First gear of a clockwork toy motor. It lets the winding shaft turn one way freely and is driven by it the other way.

- It turns loosely on a 5.5 mm steel seat, in a space 0.9 mm wide between a collar and a ratchet.
- Ratchet: three sprung leaves at 120 degrees, each 2 mm wide, centred 6.5 mm from the axis. Their tips dip 0.4 to 0.7 mm into the wheel's face, ride out in winding and push with their ends in running.
- It drives a steel pinion of 10 teeth, module 0.4, 20 degrees, profile shift +0.3, at 12 mm centres, at a ratio of 5:1.
- Torque is 100 N mm when wound. A child who twists the wound key the running way adds 340 N mm, which makes 440 N mm. Speed is 12 rpm.
- Lightly oiled, indoors.
- Quantity: 20,000 a year.

Ratio and centres fix 50 teeth of module 0.4. The profile shift is -0.3, to balance the pinion's +0.3 and keep the centres at 12 mm.

The worst tooth load is 440/10 = 44 N. At 0.8 mm thickness that bends a tooth to about 390 MPa; at 0.5 mm it would be about 620. So the wheel fills its space but for 0.1 mm of play. It is blanked from C260 brass, which runs well on the steel seat and pinion, with a 5.6 mm bore. The sheet must be hard (H04), which yields at about 430 MPa; annealed sheet yields below 200, and its teeth would bend.

Nine windows take the ratchet's tips. Nine is a multiple of three, so all three leaves drop in together and share the load: 440/(3 x 6.5) = 23 N each, or 28 MPa on the window's wall. Each window is 2.8 mm across the leaf's 2 mm width and 2.2 mm long. That leaves at least 1.2 mm of rim below the tooth roots.

CAD program (CadQuery, mm):

```python
"""Main wheel."""

from math import acos, cos, degrees, pi, radians, sin, tan
import cadquery as cq

MODULE, PRESSURE_ANGLE, SHIFT, BACKLASH = 0.4, 20, 0.3, 0.04
MAIN_TEETH = 50
MAIN_WHEEL_T = 0.8
PIVOT_PLAY = 0.1
WHEEL_SEAT_D = 5.5
CLICK_R = 6.5
WINDOWS, WINDOW_L, WINDOW_W = 9, 2.2, 2.8


def polar(radius, angle, centre=(0, 0)):
    return (centre[0] + radius * cos(radians(angle)), centre[1] + radius * sin(radians(angle)))


def gear_outline(teeth, shift):
    """Involute teeth, one of them on the x axis."""
    pitch, angle = MODULE * teeth / 2, radians(PRESSURE_ANGLE)
    base, tip, root = pitch * cos(angle), pitch + MODULE * (1 + shift), pitch - MODULE * (1.25 - shift)

    def half(radius):
        roll = acos(min(base / radius, 1))
        return degrees((MODULE * (pi / 2 + 2 * shift * tan(angle)) - BACKLASH) / (2 * pitch) + tan(angle) - angle - tan(roll) + roll)

    start = max(base, root)
    middle = (start + tip) / 2
    outline = cq.Workplane("XY").moveTo(*polar(root, -half(root)))
    for k in range(teeth):
        at = 360 * k / teeth
        if k > 0:
            outline = outline.lineTo(*polar(root, at - half(root)))
        if root < base:
            outline = outline.lineTo(*polar(base, at - half(base)))
        outline = (
            outline.threePointArc(polar(middle, at - half(middle)), polar(tip, at - half(tip)))
            .lineTo(*polar(tip, at + half(tip)))
            .threePointArc(polar(middle, at + half(middle)), polar(start, at + half(start)))
        )
        if root < base:
            outline = outline.lineTo(*polar(root, at + half(root)))
    return outline.close()


def wheel(teeth, bore, thickness):
    return gear_outline(teeth, -SHIFT).moveTo(0, 0).circle(bore / 2).extrude(thickness)


window = (
    cq.Workplane("XY")
    .box(WINDOW_W, WINDOW_L, MAIN_WHEEL_T, centered=(True, False, False))
    .edges("|Z")
    .fillet(MAIN_WHEEL_T / 2)
    .translate((0, -WINDOW_L, 0))
)
windows = (
    cq.Workplane("XY")
    .polarArray(CLICK_R, 0, 360, WINDOWS)
    .eachpoint(lambda loc: window.val().moved(loc))
)

result = wheel(MAIN_TEETH, WHEEL_SEAT_D + PIVOT_PLAY, MAIN_WHEEL_T).cut(windows)
```
